Two shock towers rise from the frame of a 5.1 kg model crawler, and their tops need tying together. Their inner faces are 80 mm apart. On one common line, an M3 screw comes through each tower and reaches 6 mm past its inner face; the same screw carries the shock, whose centre lies 15 mm outside that face. Count on a landing at three times the car's weight on this one axle. That is 75 N upward at each shock, which tries to tip the towers toward each other. The brace lives outdoors in mud and water, and 4,000 are needed a year.

If the joints are stiff, each shock bends the brace with 75 N x 15 mm = 1.1 N m. That calls for height and flanges more than for bulk. I use an I section, 12 mm wide and about 7 mm high, with a web of 2.4 mm and flanges of 1.8. Near the ends, where it is lowest, the stress is about 15 MPa; damp glass-filled nylon takes about 110.

It is injection moulded and parted along the web's middle, so both recesses draw straight out and the walls between the ends stay thin. The last 9 mm at each end stay solid. Beside the screw's hole the nylon is 4.8 mm thick, so it cools last and may sink or hold voids: saw the first mouldings through there, and see that the nylon round the hole is sound. There a slide cores a 2.4 mm hole, 7 mm deep, in which the shock's screw forms its thread, so no nut is needed. The ends are cut square at 80 mm and lie flat on the towers. The middle rises slightly above the line of the screws.

CAD program (build123d, mm):

```python
"""Rear brace."""

from functools import cache
from math import atan2, cos, radians, tan
from build123d import *

DRAFT = 0.75
PILOT = {2: 1.6, 2.5: 2.0, 3: 2.4}  # holes in which a screw forms its thread
RAIL_PILOT = 7
SIDES = (-1, 1)
RAIL_IN = 36
RAIL_T = 4
RAIL_OUT = RAIL_IN + RAIL_T


def place(axis, u, v, w):
    """The point at u, v across an axis and w along it. Across x lie y and z, across y lie x and z, across z lie x and y."""
    return Vector({"x": (w, u, v), "y": (u, w, v), "z": (u, v, w)}[axis])


def rect(u0, u1, v0, v1, r=0):
    return [(u0, v0, r), (u1, v0, r), (u1, v1, r), (u0, v1, r)]


def disc(u, v, d):
    return [(u, v, d / 2)]


def both(half):
    """An outline that is symmetric about u = 0, from one half of it."""
    return [*half, *((-c[0], *c[1:]) for c in reversed(half))]


def outline(axis, corners, w, inset=0):
    """A closed sketch line through corners (u, v, radius), moved inward by inset. One corner alone is a circle."""
    if len(corners) == 1:
        (u, v, r), = corners
        return Wire.make_circle(r - inset, Plane(place(axis, u, v, w), x_dir=place(axis, 1, 0, 0), z_dir=place(axis, 0, 0, 1)))
    points = [complex(*c[:2]) for c in corners]
    hand = 1 if sum((a.conjugate() * b).imag for a, b in zip(points, points[1:] + points[:1])) > 0 else -1
    arcs = []
    for before, p, after, corner in zip(points[-1:] + points[:-1], points, points[1:] + points[:1], corners):
        a, b = (p - before) / abs(p - before), (after - p) / abs(after - p)
        turn = atan2((b / a).imag, (b / a).real)
        p += inset * hand * 1j * (a + b) / (1 + cos(turn))
        r = corner[2] - inset * (1 if turn * hand > 0 else -1) if len(corner) > 2 and corner[2] else 0
        reach = r * tan(abs(turn) / 2)
        crown = p + (b - a) / abs(b - a) * r * (1 / cos(turn / 2) - 1) if r else p
        arcs.append([place(axis, q.real, q.imag, w) for q in (p - a * reach, crown, p + b * reach)])
    edges = []
    for arc, following in zip(arcs, arcs[1:] + arcs[:1]):
        if (arc[0] - arc[2]).length > 1e-5:
            edges.append(Edge.make_three_point_arc(*arc))
        if (arc[2] - following[0]).length > 1e-5:
            edges.append(Edge.make_line(arc[2], following[0]))
    return Wire(edges)


def prism(axis, corners, span, inset=0):
    return Solid.extrude(Face(outline(axis, corners, span[0], inset)), place(axis, 0, 0, span[1] - span[0]))


def drafted(axis, corners, span, parting=None, neutral=None, draft=DRAFT, inset=0):
    """An outline extruded along an axis over span. It narrows away from the parting (the span's start) and has its size at neutral."""
    lo, hi = sorted(span)
    parting = min(max(span[0] if parting is None else parting, lo), hi)
    inset -= 0 if neutral is None else abs(neutral - parting) * tan(radians(draft))
    halves = []
    for end in {lo, hi} - {parting}:
        straight, way = prism(axis, corners, (parting, end), inset), place(axis, 0, 0, end - parting).normalized()
        walls = [face for face in straight.faces() if abs(face.normal_at().dot(way)) < 0.5]
        halves.append(straight.draft(walls, Plane(place(axis, 0, 0, parting), z_dir=way), draft))
    return halves[0].fuse(halves[1], glue=True) if halves[1:] else halves[0]


def pad(axis, corners, span, **draft):
    add(drafted(axis, corners, span, **draft))


def pocket(axis, corners, span, **draft):
    add(drafted(axis, corners, span, **draft), mode=Mode.SUBTRACT)


def slab(axis, corners, span, mode=Mode.ADD):
    add(prism(axis, corners, span), mode=mode)


def holes(axis, centres, d, span):
    add([prism(axis, disc(u, v, d), span) for u, v in centres], mode=Mode.SUBTRACT)


def brace(section, recess):
    """A bar between two shock towers, drawn about the line of the shock screws. The recesses leave an I section."""
    with BuildPart() as bar:
        pad("x", both(section), (-6, 6), parting=0)
        slab("y", rect(-7, 7, -10, 40), (-RAIL_OUT, RAIL_OUT), Mode.INTERSECT)
        for s in SIDES:
            for shape in recess:
                pocket("x", shape, (s * 6, s * 1.2))
            holes("y", [(0, 0)], PILOT[3], (s * RAIL_OUT, s * (RAIL_OUT - RAIL_PILOT)))
    return bar.part


@cache
def make_rear_brace():
    return brace([(24, 5, 10), (32, 3.2, 10), (RAIL_OUT + 1, 3.2), (RAIL_OUT + 1, -3.2), (30, -3.2, 4), (22, -2, 10)], [both([(22, 3.2), (31, 1.4, 0.5), (31, -1.4, 0.5), (22, -0.2)])])


result = make_rear_brace()
```
